The litter bin of a sweeper is pulled out by a bought bow handle on its face. The face is only 1.5 mm thick, in aluminium 5052, and would dent under the handle's feet. Please reinforce it from inside the bin.

Datum is the point midway between the handle's two screws, on the inner side of the face. The screws are M5, 80 mm to the left and right of it. They go in from inside the bin and thread into the handle's feet, which are 18 mm high. The opening for the bin's latch starts 76 mm above datum.

With its rated load the bin weighs 23 kg, and someone may lift all of it by the handle, whose grip stands 34 mm off the face. Wet litter lies against the part. 200 a year.

Lifting by the handle tries to roll its feet off the face. 225 N at 34 mm makes 3.8 N m at each foot, and over half a foot's height, 9 mm, that pulls each screw with about 425 N. Thin sheet alone would take this under a 9.5 mm screw head.

The plate spreads it. It is 3 mm thick, 210 mm long and 60 mm high, so it reaches 25 mm beyond each screw and 30 mm above and below. That leaves the latch's opening clear.

It is the same 5052 aluminium as the face, so the two can be welded together. Corners of 8 mm radius leave nothing sharp inside the bin.

The screw holes are 6 mm, wide enough to forgive small errors when the plate is welded on. It is laser-cut flat and coated together with the bin.

The part in CadQuery (millimetres):

```python
"""Handle plate. Spreads a full bin's weight behind the face.

Drawn where it sits in the sweeper: the datum lies at (0, 235.5, 270), z is up and y points out of the bin through the face.
"""

import cadquery as cq

PLATE_T = 3
FACE_Y = 235.5
HANDLE_Z = 270
HANDLE_PITCH = 160
SIDES = (1, -1)

HANDLE_SCREWS = [(s * HANDLE_PITCH / 2, 0) for s in SIDES]

plate = (
    cq.Workplane("XZ", origin=(0, FACE_Y, HANDLE_Z))
    .rect(HANDLE_PITCH + 50, 60)
    .extrude(PLATE_T)
    .edges("|Y")
    .fillet(8)
)

screw_holes = (
    cq.Workplane("XZ", origin=(0, FACE_Y, HANDLE_Z))
    .pushPoints(HANDLE_SCREWS)
    .circle(6 / 2)
    .extrude(PLATE_T)
)

result = plate.cut(screw_holes)
```
